- Carries the electrical units on the base of a water-filled appliance. Datum: pole axis on the base plate's top, +x forward, z up.
- Base: M4 threads at (40, ±61) and (60, ±67).
- Room: x from 23 to 66; y within ±68, or ±78 below z = 8, where it begins at x = 29 and the pole's flange fills x to 39, y = ±39.
- Power supply, potted to IP67 and double insulated, so that it needs no earth, 171 x 63 x 37.5 mm, 0.68 kg, upright, sheds 8 W: two M4 at y = 0, z = 47 and 209, on a face at x = 27.
- Pump bracket, on the same face: M4 at y = 2, z = 230 and 274. The pump's motor, 25 mm in diameter, lies at x = 48, z = 252, from y = -30 to 20; two hoses rise from the pump's head at y = 31, past z = 287.
- Small circuit board, 24 mm wide and 46 high, on the same face: M3 at y = -43, z = 223 and 261.
- Two sockets facing up at z = 287: 16 mm thread at (45, -38), 11 mm at (50, -15).
- Mains cord: grommet for a 12 mm hole at y = 26, z = 24.
- Drips fall from hoses above, and a leak can wet the base.
- 300 a year.

All the units hang on one upright face, so the chassis is a single back panel with folds: 1 mm galvanised sheet, laser-cut and bent. The zinc protects it from drips without a coat of paint.

Side walls, folded forward, stiffen the panel up to z = 216, just above the supply's top at 213.5. At 39 mm deep they also shield its 37.5. Their feet turn outward to the four base screws and stay flat, where the room is widest.

The panel begins 10 mm above the base, clear of the pole's flange and of a shallow puddle. A window of 40 x 110 mm lets air reach the supply's back.

The top folds forward into a shelf at z = 287. It holds both sockets and is a roof over the pump's motor and the circuit board. The panel ends at y = -50 and the board at y = -55, so water off a shelf as wide as the panel could wet the board's outer 5 mm. From x = 30 forward, clear of its bend, the shelf therefore reaches y = -57, 2 mm past the board. It stops there so that a key still reaches the base screw at y = -61 from above. Clinch nuts and standoffs are pressed into the panel, because 1 mm of sheet is too thin to tap for M4.

The model, in FreeCAD:

```python
"""Supply chassis."""

import math

import FreeCAD as App
import Part
from FreeCAD import Vector

CLEAR = {3: 3.4, 4: 4.5, 6: 6.6}  # clearance holes by thread, ISO 273 medium
CLINCH = {3: (4.2, 6.3, 1.5), 4: (5.4, 7.9, 2), 6: (8.7, 11, 4)}  # shank, body and height of the clinch nuts
GROMMET_HOLE = 12
SHEET_T = 1
CORD_Y = 26
CHASSIS_X, CHASSIS_HALF, CHASSIS_DEPTH, CHASSIS_GAP, CHASSIS_BOX_H, CHASSIS_H = 26, 53, 39, 10, 218, 287
CHASSIS_FOOT, CHASSIS_SCREW_AT = 19, ((40, 61), (60, 67))  # the feet's reach past their bends, and the base screws' (x, y) on each side
SUPPLY_PITCH = 162
SUPPLY_Z = 128
SUPPLY_WINDOW = (40, 110, 10)  # lets air reach its back
MAINS_AT = (CORD_Y, 24)  # the cord's grommet (y, z)
SOCKET_AT = {12: (45, -38), 8: (50, -15)}
SOCKET = {12: (16, 1.5, 19, 19), 8: (11, 1, 14, 13)}  # by size: fixing thread, its pitch, its nut across flats, and the tail
PUMP_Y = 20
PUMP_Z = 252
BRACKET_SCREW_Y = 2
BRACKET_PITCH = 44
BOARD_EDGE = 4
JUNCTION_BOARD, JUNCTION_AT = (24, 46), (-43, 242)  # on the chassis, under the shelf
SHELF_EDGE = JUNCTION_AT[0] - JUNCTION_BOARD[0] / 2 - 2  # the shelf reaches 2 past the junction board
X = Vector(1, 0, 0)
Y = Vector(0, 1, 0)
Z = Vector(0, 0, 1)


def flange(start, along, out, up, length, t=SHEET_T, neck=None):
    """A flange on the edge that runs from start by the vector along, with its bend (inside radius t) and a neck behind the edge.
    The edge is on the face outside the bend; out points from the sheet past the edge, and up is the way the flange folds."""
    neck = neck or 3 * t
    centre = start + up * (2 * t)
    middle = (out - up) * math.sqrt(0.5)

    def at(u, v):
        return start + out * u + up * v

    profile = Part.Wire([
        Part.LineSegment(at(-neck, 0), at(0, 0)).toShape(),
        Part.Arc(at(0, 0), centre + middle * (2 * t), at(2 * t, 2 * t)).toShape(),
        Part.LineSegment(at(2 * t, 2 * t), at(2 * t, 2 * t + length)).toShape(),
        Part.LineSegment(at(2 * t, 2 * t + length), at(t, 2 * t + length)).toShape(),
        Part.LineSegment(at(t, 2 * t + length), at(t, 2 * t)).toShape(),
        Part.Arc(at(t, 2 * t), centre + middle * t, at(0, t)).toShape(),
        Part.LineSegment(at(0, t), at(-neck, t)).toShape(),
        Part.LineSegment(at(-neck, t), at(-neck, 0)).toShape(),
    ])
    return Part.Face(profile).extrude(along)


CHASSIS_SCREWS = [(x, side * y) for x, y in CHASSIS_SCREW_AT for side in (-1, 1)]

# on the chassis' back, points are (y, z)
SUPPLY_SCREWS, BRACKET_SCREWS = ([(y, z + side * pitch / 2) for side in (-1, 1)] for y, z, pitch in ((0, SUPPLY_Z, SUPPLY_PITCH), (BRACKET_SCREW_Y, PUMP_Z, BRACKET_PITCH)))
JUNCTION_HOLES = [(0, side * (JUNCTION_BOARD[1] / 2 - BOARD_EDGE)) for side in (-1, 1)]
JUNCTION_SCREWS = [(JUNCTION_AT[0] + u, JUNCTION_AT[1] + v) for u, v in JUNCTION_HOLES]

t, half = SHEET_T, CHASSIS_HALF - 3 * SHEET_T
top = [(y, CHASSIS_H - 2 * t) for y in (-half, PUMP_Y + 2 * t)]

outline = [(-half, CHASSIS_GAP), (half, CHASSIS_GAP), (half, CHASSIS_BOX_H), (top[1][0], CHASSIS_BOX_H), *top[::-1], (-half, CHASSIS_GAP)]
web = Part.Face(Part.makePolygon([Vector(CHASSIS_X, y, z) for y, z in outline])).extrude(X * t)
cuts = []
for places, d in ((SUPPLY_SCREWS + BRACKET_SCREWS, CLINCH[4][0]), (JUNCTION_SCREWS, CLINCH[3][0]), ([MAINS_AT], GROMMET_HOLE)):
    for y, z in places:
        cuts.append(Part.makeCylinder(d / 2, 3 * t, Vector(CHASSIS_X - t, y, z), X))
width, height, radius = SUPPLY_WINDOW
window = Part.makeBox(3 * t, width, height, Vector(CHASSIS_X - t, -width / 2, SUPPLY_Z - height / 2))
cuts.append(window.makeFillet(radius, [e for e in window.Edges if e.BoundBox.XLength > 2 * t]))
web = web.cut(cuts)

# a shelf for the sockets, which is also a roof over the pump's motor and the junction board
parts = [flange(Vector(CHASSIS_X, *top[0]), Y * (top[1][0] - top[0][0]), Z, X, CHASSIS_DEPTH - 6 * t)]
# clear of its bend, the shelf is wider than the panel
parts.append(Part.makeBox(CHASSIS_DEPTH - 8 * t, -half - SHELF_EDGE, t, Vector(CHASSIS_X + 4 * t, SHELF_EDGE, CHASSIS_H - t)))
foot_x = CHASSIS_SCREW_AT[0][0] - 7
for side in (-1, 1):
    wall_start = Vector(CHASSIS_X, side * (half + t), CHASSIS_GAP + 2 * t)
    parts.append(flange(wall_start, Z * (CHASSIS_BOX_H - CHASSIS_GAP - 4 * t), Y * side, X, CHASSIS_DEPTH - 2 * t))
    foot_start = Vector(foot_x, side * (CHASSIS_HALF - t), 2 * t)
    parts.append(flange(foot_start, X * (CHASSIS_X + CHASSIS_DEPTH - foot_x), Z * -1, Y * side, CHASSIS_FOOT, neck=CHASSIS_GAP + t))
chassis = web.multiFuse(parts).removeSplitter()

holes = []
for places, z, d in (*[([p], CHASSIS_H, SOCKET[size][0] + 0.2) for size, p in SOCKET_AT.items()], (CHASSIS_SCREWS, t, CLEAR[4])):
    for x, y in places:
        holes.append(Part.makeCylinder(d / 2, 3 * t, Vector(x, y, z - 2 * t)))

result = chassis.cut(holes).removeSplitter()
Part.show(result)
```
